- Joins two carbon tubes inside a foam wing, so that lift in the spar reaches the sleeve that plugs onto the body.
- Datum: the sleeve's axis. The sleeve is 9 mm across and runs square to the joint's plane.
- The spar is 8 mm across. It crosses the same plane 17.3 to 17.7 mm to one side, in line with the sleeve in height, slanting 27° toward or away from it.
- Two joints in each wing, left and right: four per aircraft, 32,000 a year. One part for all four is wanted.
- Load: 25 N of net lift acts 480 mm out, and the joints stand 134 and 394 mm out. The outer one takes 25 × 346 / 260 = 33 N, square to the line between the tubes.
- Dry, inside the wing, bonded in place.

One flat plate can serve all four joints if it works either way up. I make it 3 mm thick in glass-filled nylon, injection-moulded and parted at mid-thickness.

The sleeve gets a round hole with 0.1 mm of play for glue. The spar crosses at 27°, so its section in the plane is 9 mm long, and the plate's thickness adds 1.5 mm. A slot 11.1 mm long and 8.1 mm wide clears that, takes up the small difference in pitch, and accepts a slant from either side. Turned over, the same plate fits the opposite joint.

The outline is a plain slot shape, 14 by 33 mm, which leaves about 2.5 mm round the sleeve. The load there is 33 N × 17.5 mm = 580 N mm on a net section modulus of 71 mm³, or 8 MPa. That is low for this nylon, so the plate needs no ribs.

CAD program (build123d, mm):

```python
"""Spar tie. The sleeve runs square through its hole, and the spar aslant through its slot."""

from build123d import *

TUBE_D = 8
SLEEVE_D = 9
TIE_R = 7
TIE_T = 3
TIE_PITCH = 17.5

with BuildPart() as tie:
    with BuildSketch(Plane.XY.offset(-TIE_T / 2)):
        with Locations((0, (TIE_PITCH + 1.5) / 2)):
            SlotCenterToCenter(TIE_PITCH + 1.5, 2 * TIE_R, rotation=90)
        Circle(SLEEVE_D / 2 + 0.05, mode=Mode.SUBTRACT)
        with Locations((0, TIE_PITCH)):
            SlotCenterToCenter(3, TUBE_D + 0.1, rotation=90, mode=Mode.SUBTRACT)
    extrude(amount=TIE_T)

result = tie.part
```
